- Joins one landing leg to the flat underside of a spraying drone's body.
- Datum: where the leg's axis meets that underside; x outward, y fore and aft.
- Leg: 20 mm aluminium tube, leaning 20 degrees outward going down. Its top end is 7.5 mm from the datum along its axis.
- The underside is flat to 14 mm outboard. A hatch cover begins 38 mm inboard.
- The body can take threaded inserts anywhere in that area.
- Load: in a 3 g landing on one side, the leg's top pushes inward with about 480 N, 32 mm down the axis.
- Workshops must be able to free the leg with hand tools.
- Outdoors, with pesticide and hosing.
- 12,000 a year.

The sideways push matters most here: 480 N at 30 mm below the face tips the socket by 14 N·m. The flange is 4 mm thick and about 40 x 52 mm, with four M4 screws 28 x 40 mm apart. From its inner edge to the outer screws there are 34 mm, so each outer screw pulls about 210 N.

The leg enters a leaning sleeve, 25.5 mm outside with a 2.7 mm wall, up to a shoulder. One M4 cross bolt, 32.5 mm down the axis, holds it and is all that a workshop undoes at this joint. Bosses give its head and nut flat seats.

Two gussets tie the sleeve to the flange, one of 2.5 mm in the plane of the lean and one across it, drafted from 2.7 mm at the sleeve to 2.5 mm at its ends. The part is PA6-GF30, moulded with its parting through the leg's axis; the leg's seat is drilled to size. Corners at the sleeve's foot are rounded to 1.5 mm.

The part in FreeCAD (millimetres):

```python
"""Leg socket. Its origin is where the leg's axis meets the body."""

import math

import FreeCAD as App
import Part
from FreeCAD import Vector

DRAFT = 1  # moulded walls
RIB_DRAFT = 0.6  # ribs and cores
FIT = 0.15  # play of a tube in its socket; the tubes are precision-drawn or ground, within 0.1
LEAD = 0.6  # lead-in chamfers
CORNER_R, RIB_R = 1.5, 1  # inside corners of mouldings: between walls of 3; at thinner walls, ribs and bosses
CLEAR = {3: 3.4, 4: 4.5, 5: 5.5, 6: 6.6}  # clearance holes
ARM_Z = 522
BELLY_Z = -31
LEG_D = 20
SKID_X = 282
SKID_Z = 15
SPLAY = 20
LEG_S = (13, 499)  # the leg's ends; s runs up the leg from the skid's axis
FITTING_D = 25.5
SOCKET_SEAT = 14
SOCKET_S, SOCKET_BOLT_S = 462, 474
SOCKET_SCREWS = [(x, y) for x in (88, 116) for y in (-20, 20)]  # x from the drone's middle, y from the leg
SOCKET_T = 4


def tan(angle):
    return math.tan(math.radians(angle))


def both_sides(half):
    """A closed outline from its right half."""
    return [*half, *((-x, y) for x, y in reversed(half) if x)]


def oblong(x0, x1, y0, y1):
    return [(x0, y0), (x1, y0), (x1, y1), (x0, y1)]


def inset(points, by):
    """The polygon with every side moved inward, counter-clockwise."""
    corners = [Vector(x, y, 0) for x, y in points]
    if sum(a.cross(b).z for a, b in zip(corners, corners[1:] + corners[:1])) < 0:
        corners.reverse()
    normals = [Vector(0, 0, 1).cross(b - a).normalize() for a, b in zip(corners, corners[1:] + corners[:1])]
    moved = [c + (m + n) * (by / (1 + m.dot(n))) for c, m, n in zip(corners, normals[-1:] + normals, normals)]
    return [(p.x, p.y) for p in moved]


def rounded(corners, radius):
    """A closed wire through convex corners, each rounded."""
    arcs = []
    for a, b, c in zip(corners[-1:] + corners, corners, corners[1:] + corners[:1]):
        u, v = (a - b).normalize(), (c - b).normalize()
        half = u.getAngle(v) / 2
        reach = radius / math.tan(half)
        middle = b + (u + v).normalize() * (radius / math.sin(half) - radius)
        arcs.append(Part.Arc(b + u * reach, middle, b + v * reach))
    edges = []
    for arc, following in zip(arcs, arcs[1:] + arcs[:1]):
        edges += [arc.toShape(), Part.LineSegment(arc.EndPoint, following.StartPoint).toShape()]
    return Part.Wire(edges)


def prism(points, z0, z1, draft=0, plane=App.Placement(), radius=0):
    """A polygon at z0, drawn to z1 and narrowing by the draft."""
    sections = []
    for z in (z0, z1):
        corners = [plane.multVec(Vector(x, y, z)) for x, y in inset(points, abs(z - z0) * tan(draft))]
        sections.append(rounded(corners, radius) if radius else Part.makePolygon(corners + corners[:1]))
    return Part.makeLoft(sections, True, True)


def peg(d, z0, z1, draft=0, at=(0, 0), plane=App.Placement()):
    """A round boss or core pin of diameter d at z0, narrowing toward z1."""
    height = abs(z1 - z0)
    base, way = Vector(at[0], at[1], z0), Vector(0, 0, math.copysign(1, z1 - z0))
    if draft:
        shape = Part.makeCone(d / 2, d / 2 - height * tan(draft), height, base, way)
    else:
        shape = Part.makeCylinder(d / 2, height, base, way)
    return shape.transformed(plane.toMatrix())


def new_edges(shape, *parents):
    """The edges of a fused shape that lie on no edge of its parents."""
    old = Part.makeCompound([e for parent in parents for e in parent.Edges])
    found = []
    for e in shape.Edges:
        middle = Part.Vertex(e.valueAt((e.FirstParameter + e.LastParameter) / 2))
        if middle.distToShape(old)[0] > 1e-3:
            found.append(e)
    return found


def add_filleted(shape, other, radius):
    """Both shapes in one, with fillets where they meet."""
    fused = shape.fuse(other)
    return fused.makeFillet(radius, new_edges(fused, shape, other))


ALONG_X = App.Placement(Vector(), App.Rotation(Vector(1, 1, 1), 120))  # sketch in (y, z), height along +x
ALONG_Y = App.Placement(Vector(), App.Rotation(Vector(1, 1, 1), 240))  # sketch in (z, x), height along +y


def tube_bore(d, mouth, floor, plane):
    """A socket for a tube, with its lead-in."""
    return [peg(d + FIT, mouth - 2, floor, plane=plane),
            peg(d + FIT + 4 * LEAD, mouth - LEAD, mouth + 2 * LEAD, 45, plane=plane)]


def both_ways(points, half, draft=RIB_DRAFT, plane=App.Placement()):
    """A block drafted to both sides of its parting."""
    return prism(points, 0, half, draft, plane).fuse(prism(points, 0, -half, draft, plane))


LEG_TOP = (ARM_Z + BELLY_Z - SKID_Z) / math.cos(math.radians(SPLAY))  # s where a leg's axis meets the body
LEG_TOP_X = SKID_X - LEG_TOP * math.sin(math.radians(SPLAY))
SOCKET_AXIS = (App.Placement(Vector(), App.Rotation(Vector(0, 1, 0), -SPLAY))
               * App.Placement(Vector(0, 0, -LEG_TOP), App.Rotation()))  # the leg's frame, seen from its socket

holes = [(x - LEG_TOP_X, y) for x, y in SOCKET_SCREWS]
(x0, y0), (x1, y1) = holes[0], holes[-1]
bolt = SOCKET_AXIS * App.Placement(Vector(0, 0, SOCKET_BOLT_S), App.Rotation()) * ALONG_Y
sleeve = peg(FITTING_D, SOCKET_S, LEG_TOP + 10, plane=SOCKET_AXIS).cut(Part.makeBox(80, 80, 40, Vector(-40, -40, -1)))
web = both_ways(oblong(SOCKET_S, LEG_TOP, -6, -3), y1 + 6, plane=SOCKET_AXIS * ALONG_Y)
gussets = [both_ways([(-1, x0 - 4), (-1, 0), (-34, 0)], 1.25, DRAFT, ALONG_Y),
           web.common(prism(both_sides([(FITTING_D / 2 - 2, SOCKET_BOLT_S + 8), (y1 + 5, LEG_TOP - 1)]), -8, 0, plane=SOCKET_AXIS * ALONG_X))]
flange = [(x0 - 6, 0), (x0 - 5.6, y0 - 6), (x1 + 5.6, y0 - 6), (x1 + 6, 0), (x1 + 5.6, y1 + 6), (x0 - 5.6, y1 + 6)]

socket = prism(both_sides([(0, -SOCKET_T - 0.2), (2 * y1, 0.25 - SOCKET_T), (2 * y1, 0)]), -40, 40, plane=ALONG_X)
socket = add_filleted(socket, sleeve, CORNER_R)
for gusset in gussets:
    socket = add_filleted(socket, gusset, RIB_R)
socket = socket.common(prism(flange, 1, -LEG_TOP, radius=5))
socket = socket.fuse(sleeve).removeSplitter()  # it leans out beyond the flange
socket = socket.fuse([peg(9, way * SOCKET_SEAT, 0, -3, plane=bolt) for way in (1, -1)])
socket = socket.cut([*tube_bore(LEG_D, SOCKET_S, LEG_S[1], SOCKET_AXIS),
                     peg(LEG_D - 4, LEG_S[1] - 1, LEG_TOP + 10, DRAFT, plane=SOCKET_AXIS)])
socket = socket.cut([peg(4.2, -LEG_D, LEG_D, plane=bolt),
                     *(peg(CLEAR[4], 1, -SOCKET_T - 0.5, at=hole) for hole in holes)])

result = socket
Part.show(result)
```
